This is the last wheel in the gearbox of a small solar walking toy, and it turns the shaft that drives the legs. It presses onto a 2 mm steel shaft, knurled from 1 to 5 mm, and stops against a 3.2 mm collar whose face is the datum. An 8-tooth pinion of module 0.5 drives it at 4:1 from 10 mm away; that pinion has 20° teeth with a profile shift of +0.4, measures 5.3 mm over its tips and spans 1.2 to 3.8 mm. A 14.9 mm wheel on the pinion's axis sweeps past from 3.8 to 5.3 mm, and a bearing boss faces the gear at 6.95 mm. It runs dry at 58 rpm for 100 hours and must stand 14 mN m when a child leans on the toy. We need 100,000 a year.

A 4:1 step from 8 teeth means 32 teeth, and (8 + 32) x 0.5 / 2 gives the 10 mm centres. The pinion's shift thickens its teeth, so mine take a shift of -0.4 to keep that distance.

Acetal runs dry and moulds to size with the hub in one piece. At 14 mN m the tooth load is 14 / 8 = 1.75 N. A tooth 1.2 mm high, 0.75 mm thick at its root and 1.5 mm wide then sees 6 x 1.75 x 1.2 / (1.5 x 0.75²) = 15 MPa, a quarter of what acetal stands.

The toothed rim lies from 1.5 to 3 mm, inside the pinion's width. Toward the collar the hub is 5.2 mm across. On the other side it has to be slimmer: the passing wheel comes within 10 - 7.45 = 2.55 mm of the axis, so a 4 mm hub leaves 0.5 mm. The hub ends at 6.8 mm, just short of the boss, which gives the press fit its full length. The web is sunk 0.4 mm.

The model, in CadQuery:

```python
"""Output gear. Pressed over the shaft's knurl until its hub meets the collar.

Z runs along the shaft, away from the collar. The collar's face, the brief's datum, is at Z = -3.
"""

import math
import cadquery as cq

BORE_DRAFT = 0.6
LEAD_IN = 0.3
PRESS_ON_STEEL = 0.012
MODULE = 0.5
OUTPUT_Z = 32
SHIFT = 0.4
BACKLASH = 0.1
WHEEL_TIP, PINION_TIP, TIP_ROOM = 0.45, 0.65, 0.1  # over the pitch circle, under each tip
WEB_SUNK = 0.4
WHEEL_RIM = 1.4
WHEEL_T = 1.5
STAGE_STEP = 2.3
FIRST_WHEEL = 5.4
OUTPUT_HUB_D = 4
OUTPUT_SEAT_D = 5.2
OUTPUT_HUB_HALF = 3.8
SHAFT_D = 2
SHAFT_COLLAR_T = 0.8


def polar(length, angle):
    return (length * math.cos(math.radians(angle)), length * math.sin(math.radians(angle)))


OUTPUT_WHEEL = FIRST_WHEEL - STAGE_STEP * 3  # the face toward the collar of this gear's toothed rim


def turned(corners):
    """A round solid about Z from its (radius, z) corners."""
    return cq.Workplane("XZ").polyline(corners).close().revolve(360, (0, 0), (0, 1))


def post(d, root, tip, draft=BORE_DRAFT):
    """A round boss or core along Z that is d across at its tip and widens to its root."""
    root_r = d / 2 + abs(root - tip) * math.tan(math.radians(draft))
    return turned([(0, tip), (d / 2, tip), (root_r, root), (0, root)])


def bore(d, low, high, lead=LEAD_IN):
    """A straight hole along Z with a lead-in at each open end."""
    r = d / 2
    return turned([(0, low), (r + lead, low), (r, low + lead), (r, high - lead), (r + lead, high), (0, high)])


def gear_outline(teeth):
    """Involute teeth of 20 degrees, the first one on X."""
    pitch, pressure = MODULE * teeth / 2, math.radians(20)
    base, root, tip = pitch * math.cos(pressure), pitch - PINION_TIP - TIP_ROOM, pitch + WHEEL_TIP
    thick = MODULE * (math.pi / 2 - 2 * SHIFT * math.tan(pressure)) - BACKLASH / 2

    def half(r):
        roll = math.acos(min(base / r, 1))
        return math.degrees(thick / (2 * pitch) + math.tan(pressure) - pressure - math.tan(roll) + roll)

    start = base + 0.02
    foot = half(start)
    radii = [start + (tip - start) * k for k in (0, 0.15, 0.4, 0.7, 1)]
    step = 360 / teeth
    outline = cq.Workplane("XY", origin=(0, 0, OUTPUT_WHEEL)).moveTo(*polar(root, -foot))
    for k in range(teeth):
        mid = step * k
        rising = [polar(r, mid - half(r)) for r in radii]
        falling = [polar(r, mid + half(r)) for r in reversed(radii)]
        outline = (
            outline.lineTo(*rising[0])
            .spline(rising[1:], includeCurrent=True)
            .threePointArc(polar(tip, mid), falling[0])
            .spline(falling[1:], includeCurrent=True)
            .lineTo(*polar(root, mid + foot))
            .threePointArc(polar(root, mid + step / 2), polar(root, mid + step - foot))
        )
    return outline.close()


seat = SHAFT_COLLAR_T - OUTPUT_HUB_HALF
wheel_top = OUTPUT_WHEEL + WHEEL_T
wheel_mid = OUTPUT_WHEEL + WHEEL_T / 2

# A wheel with its web sunk from above
web_d = MODULE * OUTPUT_Z - 2 * WHEEL_RIM - 2 * WEB_SUNK
wheel = gear_outline(OUTPUT_Z).extrude(WHEEL_T).cut(post(web_d, wheel_top, wheel_top - WEB_SUNK, 30))

result = (
    wheel
    .union(post(OUTPUT_SEAT_D, wheel_mid, seat))
    .union(post(OUTPUT_HUB_D, wheel_mid, OUTPUT_HUB_HALF))
    .cut(bore(SHAFT_D - PRESS_ON_STEEL, seat, OUTPUT_HUB_HALF))
)
```
